A needle guide hangs on this thin upright rod beside a syringe and yields upward by 41 mm when it lands. Heights are from the rod's foot with the guide fully down. A plastic shoe is moulded round the lowest 5 mm. A brass bearing of 2.5 mm bore reaches from 86 to 102 mm, and an upper guide, a 2.7 mm hole, lies at 207 mm. Between them, at 157.5 mm, a small slide is fixed to the rod with a set screw; seen from the screw's side, the slide's tongue points away and the shoe's arm to the left, and this quarter turn between them must hold. A spring pushes the rod down with 1.0 to 1.8 N, and something on the rod must stop it on the bearing's top. There is no lubricant, and solvent is about. 4,000 a year.

The load is under 2 N, so straightness and a smooth surface count more than strength. The rod is 304 stainless wire, straightened and ground to 2.46 mm, which leaves 0.04 mm in the brass bearing. At 244 mm long it stays in the upper guide over the whole stroke.

Shoe and slide must keep their quarter turn. Two flats, each 3 mm long and 0.4 mm deep, are milled in one set-up, so they lie in one plane. The lower one sits inside the shoe and keys the plastic. The other, at 157.5 mm, takes the slide's set screw.

The stop is a standard clip in a groove 1.9 mm across and 0.8 mm wide, with its upper edge at 102.5 mm, so the 0.5 mm clip rests on the bearing. The groove is plunge-ground after the rod. Both ends are chamfered 0.3 mm, so that spring and bearing slip on.

The part in CadQuery (millimetres):

```python
"""Support rod."""

import cadquery as cq

RUN = 0.04
E_CLIPS = {1.9: (4.5, 0.5), 2.3: (6, 0.6), 4: (9, 0.7)}  # DIN 6799, by their groove: across, thick
BEARING_Z = 158
SLIDE_Z = 225.5
SLIDE_T = 4
SUPPORT_D, SUPPORT_TOP = 2.5, 314
SUPPORT_FLAT, SUPPORT_CLIP, SUPPORT_GROOVE = (3, 0.4), 1.9, 0.8  # flats for the shoe and the slide: long, deep; the stop clip's groove
SHOE_Z = 62.5
SHOE_H = 12.5
SHOE_ARM = (2.6, 5)
BEARING_L = 14

SUPPORT_Z = SHOE_Z + SHOE_H - SHOE_ARM[1]
SUPPORT_FLATS = (SHOE_ARM[1] / 2, SLIDE_Z + SLIDE_T / 2 - SUPPORT_Z)  # their middles, and the groove's top, from the rod's foot
SUPPORT_GROOVE_TOP = BEARING_Z + BEARING_L + E_CLIPS[SUPPORT_CLIP][1] - SUPPORT_Z


def wire_rod(d, long):
    return cq.Workplane("XY").circle(d / 2).extrude(long).edges("%CIRCLE").chamfer(0.12 * d)


def make_support_rod():
    """Two flats in one plane clock the shoe and the slide; the groove takes the clip that stops it on its bearing."""
    d, (long, deep) = SUPPORT_D - RUN, SUPPORT_FLAT
    groove = (
        cq.Workplane("XY", origin=(0, 0, SUPPORT_GROOVE_TOP - SUPPORT_GROOVE))
        .circle(d)
        .circle(SUPPORT_CLIP / 2)
        .extrude(SUPPORT_GROOVE)
    )
    flats = (
        cq.Workplane("XZ", origin=(0, deep - d / 2, 0))
        .pushPoints([(0, z) for z in SUPPORT_FLATS])
        .rect(2 * d, long)
        .extrude(d)
    )
    return wire_rod(d, SUPPORT_TOP - SUPPORT_Z).cut(groove).cut(flats)


result = make_support_rod()
```
